A cable disc brake hangs on the left leg of a bicycle's suspension fork, and this part carries its caliper. Take the front axle as datum, with "up" along the leg. The leg is 38 mm across, its axis 35 mm behind the axle and 65 mm left of the wheel's middle; it begins 5 mm above the axle, and a screw head 10 mm across and 6 mm high stands under its end. The caliper's ears end 55 mm left of the middle. Its two M6 threads lie 49.7 and 87.3 mm from the axle and 51 mm apart, the far one 20 degrees above straight back and the near one about 10 degrees below. Hard braking puts 900 N on the pads, 72 mm behind the axle and 40.5 mm left of the middle. Two a year.

The near hole falls below the end of the leg, so the plate cannot simply stand behind it. I laser-cut a flat 6 mm plate in 6061, cope its edge to the leg over about 48 mm for a weld, and let the lower ear pass under the leg with 4 mm of air. The ear stops short of the screw head.

The inner face lies at 55 mm, against the caliper. Countersunk M6 screws come from outside and sit flush.

The weakest place is the ear's neck, about 15 mm wide. If the near screw took the whole force, the neck would see 900 × 14/225 = 56 MPa in the plate's plane. The disc runs 17.5 mm inboard of the plate's middle, which adds about 400 N across the plate and 63 MPa. Together that is about 120 MPa, which 6061 carries once it is solution treated and aged again after welding, for a yield of about 240 MPa. Ageing alone won't do: the neck begins about 10 mm from the weld, where the softened metal would stay near 115 MPa.

CAD program (FreeCAD, mm):

```python
"""Caliper tab. x runs forward, y up the leg, z to the right.

The origin lies level with the front axle, 60 behind it and 61 left of the wheel's middle, on the plate's outer face.
"""

import math
import FreeCAD as App
import Part
from FreeCAD import Vector

CLEAR = {3: 3.4, 4: 4.5, 5: 5.5, 6: 6.6, 8: 9}  # ISO 273 medium
DISC_T = 2
IS_SPACING = 51
CALIPER_FACE = 14.5
FRONT_MOUNT = (49.7, 87.3, 160)  # IS 2000: each hole's distance from the axle; the far one stands so many degrees up from forward
FRONT_DISC = 39.5
OFFSET = 60
LEG_A = 25
LEG_Y = 65
LEG_D = 38
FORK_TAB_T = 6
X, Y, Z = Vector(1, 0, 0), Vector(0, 1, 0), Vector(0, 0, 1)


def polar(r, angle, z=0):
    return Vector(r * math.cos(math.radians(angle)), r * math.sin(math.radians(angle)), z)


def outline(points):
    """A polygon."""
    corners = [Vector(x, y, 0) for x, y in points]
    return Part.Face(Part.makePolygon(corners + corners[:1]))


def clearance(at, along, size, depth):
    """A countersunk clearance hole, as a solid to cut away."""
    r, sink = CLEAR[size] / 2, round(2.24 * size + 0.1, 1)
    hole = Part.makeCylinder(r, depth, at, along)
    return hole.fuse(Part.makeCone(sink / 2, r, sink / 2 - r, at, along))


def caliper_holes(mount):
    """The near and the far IS 2000 hole in the side view, from the axle."""
    near, far, angle = mount
    apart = math.degrees(math.acos((near**2 + far**2 - IS_SPACING**2) / (2 * near * far)))
    return [polar(near, angle + apart), polar(far, angle)]


FORK_TAB_Z = -(FRONT_DISC + DISC_T / 2 + CALIPER_FACE + FORK_TAB_T)
FORK_TAB_HOLES = [clearance(p + X * OFFSET, Z, 6, FORK_TAB_T) for p in caliper_holes(FRONT_MOUNT)]
FORK_TAB_COPE, FORK_TAB_SEAM = Vector(LEG_A, 0, -LEG_Y - FORK_TAB_Z), (6, 64)
FORK_TAB_OUTLINE = [(LEG_A - 15.5, 14), (LEG_A - 15.5, 62), (-10, 60), (-33, 35), (-32, 20), (2, -19), (20, -19), (20, 1), (4, 1), (4, 9)]  # its lower ear passes under the leg

part = outline(FORK_TAB_OUTLINE).extrude(Z * FORK_TAB_T)
part = part.makeFillet(3, [e for e in part.Edges if e.BoundBox.ZLength > FORK_TAB_T / 2])
for hole in FORK_TAB_HOLES:
    part = part.cut(hole)
start, end = FORK_TAB_SEAM
part = part.cut(Part.makeCylinder(LEG_D / 2, end - start, FORK_TAB_COPE + Y * start, Y))

result = part
Part.show(result)
```
